The lid of a boat's sealed control box also holds its sockets, and the circuit board hangs from them. 300 a year, IP67, in a damp bay.

Positions (x, y) in mm from the box's centre:

- Box: 118 × 154 mm, corners R4.5. M3 threads at x = ±54.5, y = 0 and ±72.5, each in a collar 1.3 mm above the rim.
- A sponge gasket, 2 mm thick, lies round the collars.
- M12 sockets, body 15 mm, at (38, -56), (38, -32), (38, -8), (38, 16), (38, 40), (-38, -56).
- RJ45 sockets, body 20 mm, at (-37, -24), (-37, 10).
- Aerial sockets, body 6.4 mm, at y = 63, x = -24, -12, 0, 12, 24.
- SIM opening, 20 mm, at (-37, 38), closed by a rubber plug made for 3 mm sheet.
- Each socket seals from below and is drawn up by a nut on top.

Every seal here needs a flat, stiff face, so the cover is a plain plate. It is aluminium 5052-H32, 3 mm thick, which also suits the SIM plug's lip.

It is screwed down hard on the six collars. The gasket is thus squeezed from 2 to 1.3 mm, whatever the screwdriver does. The weak stretches are the short ends, 109 mm between screws, where the plate can bow. Soft sponge keeps that small, but the squeeze there must be checked in a dip test.

The outline follows the box. Socket holes are 0.2 mm larger than the bodies: 15.2, 20.2 and 6.6 mm. The narrowest web between two holes, at the aerial sockets, is 5.4 mm. Screw holes are 3.4 mm.

Laser cutting makes outline and all twenty holes in one go. Tumbling takes off the burrs that would cut a seal, and anodising protects the plate from damp.

The part in build123d (millimetres):

```python
"""Controller cover."""

from build123d import *

SIDES = (-1, 1)  # either side of the box's centre, along x
CLEAR = {2: 2.4, 3: 3.4, 4: 4.5, 5: 5.5}  # ISO 273 medium
CASE = (118, 154, 25.5)
CASE_LOBE = 4.5
CASE_BOLTS = [(x * (CASE[0] / 2 - CASE_LOBE), y * (CASE[1] / 2 - CASE_LOBE)) for x in SIDES for y in (-1, 0, 1)]
COVER_T = 3
M12_SPOTS = [(38, -56), (38, -32), (38, -8), (38, 16), (38, 40), (-38, -56)]  # starboard lamp, sounder, radar, camera, port lamp, power
RJ45_SPOTS = [(-37, -24), (-37, 10)]
SMA_SPOTS = [(x, 63) for x in (-24, -12, 0, 12, 24)]
SIM_SPOT = (-37, 38)
M12_HOLE, RJ45_HOLE, SMA_HOLE, SIM_HOLE = 15.2, 20.2, 6.6, 20


def polygon(corners, grow=0):
    """A face from its corners (x, y) or (x, y, radius)."""
    face = Face(Wire.make_polygon([c[:2] for c in corners]))
    face = face if face.normal_at().Z > 0 else Face(Wire.make_polygon([c[:2] for c in corners[::-1]]))
    for x, y, r in (c for c in corners if len(c) > 2 and c[2]):
        face = face.fillet_2d(r, [face.vertices().sort_by_distance((x, y, 0))[0]])
    return Face(face.outer_wire().offset_2d(grow)) if grow else face


def outline(half, grow=0):
    """A face that is symmetric about the x axis, from the corners (x, y, radius) of one half."""
    return polygon([(x, -y, r) for x, y, r in half] + [c for c in half[::-1] if c[1]], grow)


def panel(size, grow=0):
    """A rounded rectangle on the centre line: from x, to x, half width, corner radius."""
    x0, x1, y, r = size
    return outline([(x0 - grow, y + grow, r + grow), (x1 + grow, y + grow, r + grow)])


def bore(d, depth=20):
    """A plain hole from a little above a face down into it."""
    return Solid.make_cylinder(d / 2, depth + 2, Plane.XY.offset(-depth))


def case_plan():
    return panel((-CASE[0] / 2, CASE[0] / 2, CASE[1] / 2, CASE_LOBE))


COVER_HOLES = [(spot, d) for spots, d in ((CASE_BOLTS, CLEAR[3]), (M12_SPOTS, M12_HOLE), (RJ45_SPOTS, RJ45_HOLE), (SMA_SPOTS, SMA_HOLE), ([SIM_SPOT], SIM_HOLE)) for spot in spots]

with BuildPart() as cover:
    extrude(case_plan(), COVER_T)
    add([Pos(*spot, COVER_T) * bore(d) for spot, d in COVER_HOLES], mode=Mode.SUBTRACT)

result = cover.part
```
